A beginner's quadcopter flies into walls, and its propellers must not touch them. Design the protection for one rotor. Origin: floor under the rotor axis; u points away from the body; mm.
- Propeller: 66 diameter, blades z 28 to 31.5, cap to z 32.4. Upside down, the drone should rest clear of the caps.
- Keep within 57 of the axis and below z 42.
- It goes on from below, round a motor housing of radius 5.38 at z 5.7 and 5.50 at z 14.3.
- Outward, the housing has a tab 4.3 wide, ending at u 9.35, z 10.7 to 11.9. The lug above it ends at u 8.8. A screw head 2.7 across hangs under the tab at u 7.2, down to z 9.6.
- Inward, a wire duct 5.8 wide reaches u -6.8, and an arm crosses with its underside at about z 11.
- Owners fit and remove it by hand.
- One corner may take a whole fall, 1 J.
- Four per drone, 400,000 a year.

Polypropylene bends a long way and recovers, which suits both light blows and a snap that is opened by hand. The guard is injection moulded, parted through its widest line.

Two legs leave the collar low, pass under the blades and rise outside them to a rim. The rim's inner edge lies 44 mm from the axis, 11 mm clear of the tips. Its top at z 37.7 stands 5.3 mm above the propeller cap. The legs taper from 5.3 mm in width, and grooves from below core out their thick ends.

As drawn, the guard does not take the 1 J fall. At a yield stress of 30 MPa and a modulus of 1400 MPa, polypropylene in bending stores at best 30² / (6 x 1400) = 0.107 mJ/mm³, so the guard's 1.4 cm³ stores about 0.15 J. Beyond that the legs stay bent and fold towards the propeller. Thicker legs alone are no cure: 1 J needs at least 1000 / 0.107 = 9300 mm³, or 8.4 g a guard, and four of those would add 28 g to a 90 g drone whose rotors lift 144 g at full throttle.

A softer plastic is no cure either. Hard thermoplastic polyurethane could store 1 J in about 2 cm³, but only at a strain of 20%. A leg 4.6 mm high then bends to a radius of 2.3 / 0.2 = 11.5 mm, so 35 mm of it turns through about 170° and folds over the propeller. It would also give several times as far under light blows, and a softer barb holds less firmly.

The arm sets a limit for every material. Even with the rim out at 57 mm, a wall reaches the blade tips after 57 - 33 = 24 mm. To stop 1 J in that length, a springy guard must push with up to 2 x 1000 / 24 = 83 N, about 23 mm above the middle of the arm. The arm's neck is an ABS tube of about 5.2 x 6.6 mm with 1.2 mm walls. Its section modulus is about 32 mm³, so it would bend at 83 x 23 / 32 = 60 MPa, and ABS yields at about 40 MPa.

The 1 J fall therefore stays unmet, and the lead engineer must choose. Either arms and guards both become stronger, and the rotors lift the added mass; a 1 J drop on one corner must then show that the guard stays on and springs back, and that the propeller is still whole. Or the guard counts as spent after such a fall, perhaps with its propeller, and spares go in the box. With the present guard, owners must be told to replace one that stays bent before they fly again.

The collar has 0.85 mm walls and the housing's own taper, so it wedges as it is pushed up. An eye surrounds the tab, and a barb in it catches over the tab by about 0.5 mm. Pulling the eye outward frees it. On the inner side the collar is cut down to z 8.1 to stay under the arm, which leaves a 0.7 mm band round the duct.

The model, in build123d:

```python
"""Guard."""

import functools
import math
from build123d import *

POD_SEAM = 14.3
CUP_R = 5.5
CUP_DRAFT = 0.8
LUG_U = 7.2
LUG_Z = 11.9
TAB_R = 2.15
COLLAR_Z, COLLAR_TOP, COLLAR_WALL = 5.7, POD_SEAM - 0.15, 0.85
BAND_TOP, BAND_U, BAND_W, BAND_T = 8.1, 8.7, 8.2, 0.7
EYE_Z, EYE_R, BARB, BARB_Z = 10.5, TAB_R + 0.08, 0.55, LUG_Z + 0.15
GUARD_RISE = [(0, 11), (6, 11), (12, 11.1), (18, 11.9), (23.5, 13.6), (28, 16.3), (32.5, 20.8), (37, 26.7), (41, 32.4), (43, 35.3), (44.2, 36.6), (45.5, 37), (48.5, 37.2), (80, 37.2)]      # radius, height of the widest line
LEG_START, LEG_ANGLE, LEG_W, LEG_TAPER = (0.8, 3.2), 59, 5.3, 0.08
LEG_ROWS = [(0, 4.6), (4, 4.6), (8, 4.4), (12, 4.2), (16, 3.9), (20, 3.6), (24, 3.4), (27.5, 3.3), (30.5, 3.3), (33, 3.3), (35.3, 3.4)]      # along the leg, height
LEG_GROOVE = [(4.5, 1.9), (8, 1.9), (12, 1.7), (16, 1.5), (20, 1.3), (24, 1.1)]      # along the leg, width
RIM_ROWS = [(58.2, 40.2, 62.2, 41.2, 3.4), (57.5, 41.2, 60.8, 43.3, 3.1), (56.3, 42, 58.3, 45, 2.4), (53.8, 42.7, 54.8, 46, 1.9), (50, 43.5, 50.4, 46.3, 1.6),
            (45, 43.9, 45, 46.5, 1.5), (38, 44.1, 38, 46.8, 1.5), (30, 44.1, 30, 47.3, 1.5), (21, 44.1, 21, 47.8, 1.5), (11, 44.1, 11, 48.2, 1.5), (0, 44.1, 0, 48.3, 1.5)]      # angle and radius inside, the same outside, height
ON_BASE = (Align.CENTER, Align.CENTER, Align.MIN)
CUT = Mode.SUBTRACT


def tan(degrees):
    return math.tan(math.radians(degrees))


def polar(radius, degrees):
    return radius * math.cos(math.radians(degrees)), radius * math.sin(math.radians(degrees))


def posts(spots, z0, z1, r0, r1=None, mode=Mode.ADD):
    """Round posts or holes from z0 to z1; with r1 they taper."""
    with Locations(*[(x, y, z0) for x, y in spots]):
        if r1 is None:
            Cylinder(r0, z1 - z0, align=ON_BASE, mode=mode)
        else:
            Cone(r0, r1, z1 - z0, align=ON_BASE, mode=mode)


def lug_plan(z, radius):
    """The screw lug on a pod's outer side."""
    with BuildSketch(Plane.XY.offset(z)) as s:
        with Locations(((LUG_U + 3) / 2, 0)):
            SlotCenterToCenter(LUG_U - 3, 2 * radius)
    return s.sketch


def cup_radius(z):
    return CUP_R - (POD_SEAM - z) * tan(CUP_DRAFT)


def guard_height(radius):
    """The height of the guard's widest line: a smooth curve through GUARD_RISE that doesn't overshoot."""
    rates = [(b[1] - a[1]) / (b[0] - a[0]) for a, b in zip(GUARD_RISE, GUARD_RISE[1:])]
    slopes = [0, *(2 * a * b / (a + b) if a * b > 0 else 0 for a, b in zip(rates, rates[1:])), 0]
    k = max(i for i, (r, _) in enumerate(GUARD_RISE[:-1]) if r <= radius)
    (r0, z0), (r1, z1) = GUARD_RISE[k:k + 2]
    t, step = (radius - r0) / (r1 - r0), r1 - r0
    return z0 + (z1 - z0) * t * t * (3 - 2 * t) + step * t * (1 - t) * (slopes[k] * (1 - t) - slopes[k + 1] * t)


def oval(a, b, height, fullness):
    """An upright section, widest at the points a and b."""
    power = lambda v: math.copysign(abs(v) ** (2 / fullness), v)
    points = []
    for k in range(12):
        up, across = map(power, (round(v, 6) for v in polar(1, 30 * k)))
        points.append((a + b) / 2 + (b - a) * (across / 2) + Vector(0, 0, up * height / 2))
    return Wire([Edge.make_spline(points, periodic=True, parameters=list(range(13)))])


def guard_loop():
    """Both legs and the rim, in one flowing band."""
    rows, ahead, aside = [], Vector(*polar(1, LEG_ANGLE)), Vector(*polar(1, LEG_ANGLE - 90))
    for run, height in LEG_ROWS:
        middle, half = Vector(*LEG_START) + ahead * run, aside * ((LEG_W - LEG_TAPER * run) / 2)
        rows.append((middle + half, middle - half, height))
    rows += [(Vector(*polar(r0, a0)), Vector(*polar(r1, a1)), height) for a0, r0, a1, r1, height in RIM_ROWS]
    lifted = lambda point, side: Vector(point.X, side * point.Y, guard_height(point.length))
    return Solid.make_loft([oval(lifted(a, side), lifted(b, side), height, 2.6) for side, some in ((1, rows), (-1, rows[-2::-1])) for a, b, height in some])


def leg_grooves():
    """They core the thick part of each leg out from below."""
    ahead, aside, sections = Vector(*polar(1, LEG_ANGLE)), Vector(*polar(1, LEG_ANGLE - 90)), []
    for run, width in LEG_GROOVE:
        middle = Vector(*LEG_START) + ahead * run
        middle += Vector(0, 0, guard_height(middle.length) - 0.2 - max(run - 16, 0) / 8)
        sections.append(Wire.make_polygon([middle + aside * (way * width / 2) + Vector(0, 0, dz) for way, dz in ((-0.8, 0), (0.8, 0), (1.2, -3), (-1.2, -3))]))
    groove = Solid.make_loft(sections)
    return [groove, groove.mirror(Plane.XZ)]


@functools.cache
def collar_slope():
    """What is taken off the collar's inner side, so that it passes under the arm."""
    with BuildPart() as p:
        with BuildSketch(Plane.XZ):
            Polygon((-1, COLLAR_TOP + 1), (-20, COLLAR_TOP + 1), (-14, BAND_TOP), (-3.2, BAND_TOP), align=None)
        extrude(amount=60, both=True)
    return p.part


@functools.cache
def eye_hole():
    with BuildPart() as p:
        extrude(lug_plan(COLLAR_TOP + 1, EYE_R + 0.05), BAND_TOP - COLLAR_TOP - 1, taper=0.6)
    return p.part


@functools.cache
def make_guard():
    """Its collar wedges on the pod's taper as the barb clicks home."""
    with BuildPart() as p:
        with BuildSketch(Plane.XZ):
            with BuildLine():
                widest = guard_height(0)
                Polyline((0, COLLAR_Z), (cup_radius(COLLAR_Z) + COLLAR_WALL, COLLAR_Z), (cup_radius(widest) + COLLAR_WALL + 0.08, widest), (cup_radius(widest) + COLLAR_WALL + 0.02, COLLAR_TOP), (0, COLLAR_TOP), close=True)
            make_face()
        revolve(axis=Axis.Z)
        add(guard_loop())
        add(leg_grooves(), mode=CUT)
        # The eye round the pod's lug, and the band round its duct
        extrude(lug_plan(EYE_Z, EYE_R + COLLAR_WALL), COLLAR_TOP - EYE_Z, taper=0.6)
        with BuildSketch(Plane.XY.offset(COLLAR_Z)):
            with Locations((-BAND_U / 2, 0)):
                RectangleRounded(BAND_U, BAND_W, 2.8)
        extrude(amount=BAND_TOP - COLLAR_Z)
        with BuildSketch(Plane.XY.offset(COLLAR_Z)):
            with Locations((-BAND_U / 2, 0)):
                RectangleRounded(BAND_U - 2 * BAND_T, BAND_W - 2 * BAND_T, 2.8 - BAND_T)
        extrude(amount=COLLAR_TOP, mode=CUT)
        add(collar_slope(), mode=CUT)
        posts([(0, 0)], COLLAR_Z - 1, COLLAR_TOP + 1, cup_radius(COLLAR_Z - 1), cup_radius(COLLAR_TOP + 1), CUT)
        add(eye_hole(), mode=CUT)
        # A barb in the eye catches on the pod's tab, with its lead-in on top; pulling the guard outward frees it
        with BuildSketch(Plane.XZ):
            wall, tip = LUG_U + EYE_R + 0.2, LUG_U + EYE_R - BARB
            Polygon((tip, BARB_Z), (wall, BARB_Z), (wall, BARB_Z + 1.9), (tip, BARB_Z + 0.4), align=None)
        extrude(amount=1.1, both=True)
    return p.part


result = make_guard()
```
